An air fitting passes through the curved cloth wall of an inflatable arm. Its flange is flat and the wall isn't, so a washer is needed between the two, inside the arm.

- Datum: the fitting's axis.
- The fitting has an M22 thread and a flat flange of 34 mm diameter, covered by bladder film. The washer lies on that film.
- Its other side bears on the inside of the cloth, which is curved at 79.6 mm radius one way and straight the other.
- A nut outside pulls flange, washer and cloth together, and the cloth must be gripped over the whole flange.
- No edge may cut the film or the cloth.
- Between flange and cloth, at most 3.5 mm is free along the middle.
- It stays indoors, at room temperature.
- Five a year.

The washer turns a flat clamp into a curved one. One face is flat for the flange. The other is part of a cylinder of 79.6 mm radius, the same as the cloth's inside, so the nut's force reaches the cloth over the whole face and not just along a line.

It has the flange's 34 mm diameter. Over that width the curve drops by 1.8 mm, so 2.8 mm along the middle leaves 1 mm at the two low edges. A washer only 1.8 mm thick would run out to a sharp edge there, against film and cloth. Square corners at rim and bore could cut too, as the filled bladder presses its film round the lower rim. So all four edges are rounded to 0.3 mm, for which the 1 mm at the low edges has room. A print forms so small a round in steps, and the bed may leave a burr, so the edges must be smoothed with fine abrasive paper before the washer goes in. The 22.5 mm bore passes the M22 thread with 0.25 mm to spare all round.

The load is plain compression, which PETG takes well. At five a year, printing gives the curved face with no fixture, and the flat face lies on the bed.

The part in build123d (millimetres):

```python
"""Inner saddle."""

import math
from typing import NamedTuple
from build123d import *

ROOT_LENGTH = 295
CLOTH = 0.5  # one layer of coated polyester sailcloth; the arm's wall has two round the fitting
LAP = 10


class Chisel(NamedTuple):
    """The wedge-shaped end of a length of the arm: its radius, the slope of its two faces, and the length of its cuff."""

    radius: float
    bevel: float
    length: float
    welted: bool = False  # not used for this washer


ROOT_CHISEL = Chisel(63, 33, 118)
RING_T = 3.04
DISC_X = RING_T + CLOTH
ROOT_SLEEVE = (DISC_X, 85, ROOT_LENGTH - ROOT_CHISEL.length + LAP, ROOT_CHISEL.radius + CLOTH)
FEED = (46, 14)  # where the fitting sits: distance along the arm, and angle round it
BOSS_FLANGE = 34
SADDLES, SADDLE_BORE = (2.8, 1.2), 22.5  # thickness along the middle of this washer, and of another between cloth and nut
SADDLE_ROUND = 0.3  # on all four edges of rim and bore, which touch film and cloth; smoothed after printing
UP = (Align.CENTER, Align.CENTER, Align.MIN)


def radius_at(rows, x):
    x0, r0, x1, r1 = rows
    return r0 + (r1 - r0) * (x - x0) / (x1 - x0)


side = -1

thickness, slope = SADDLES[side > 0], math.atan2(ROOT_SLEEVE[1] - ROOT_SLEEVE[3], ROOT_SLEEVE[2] - ROOT_SLEEVE[0])
radius = radius_at(ROOT_SLEEVE, FEED[0]) / math.cos(slope) - 2 * CLOTH * (side < 0)
with BuildPart() as washer:
    Cylinder(BOSS_FLANGE / 2, sum(SADDLES), align=UP)
    with Locations((0, 0, thickness + side * radius)):
        Cylinder(radius, 2 * BOSS_FLANGE, rotation=(90, 90, 0), mode=Mode.SUBTRACT if side > 0 else Mode.INTERSECT)
    Hole(SADDLE_BORE / 2)
    fillet(washer.edges().filter_by(GeomType.LINE, reverse=True), SADDLE_ROUND)  # the only straight edges are the seams of the round walls

result = washer.part
```
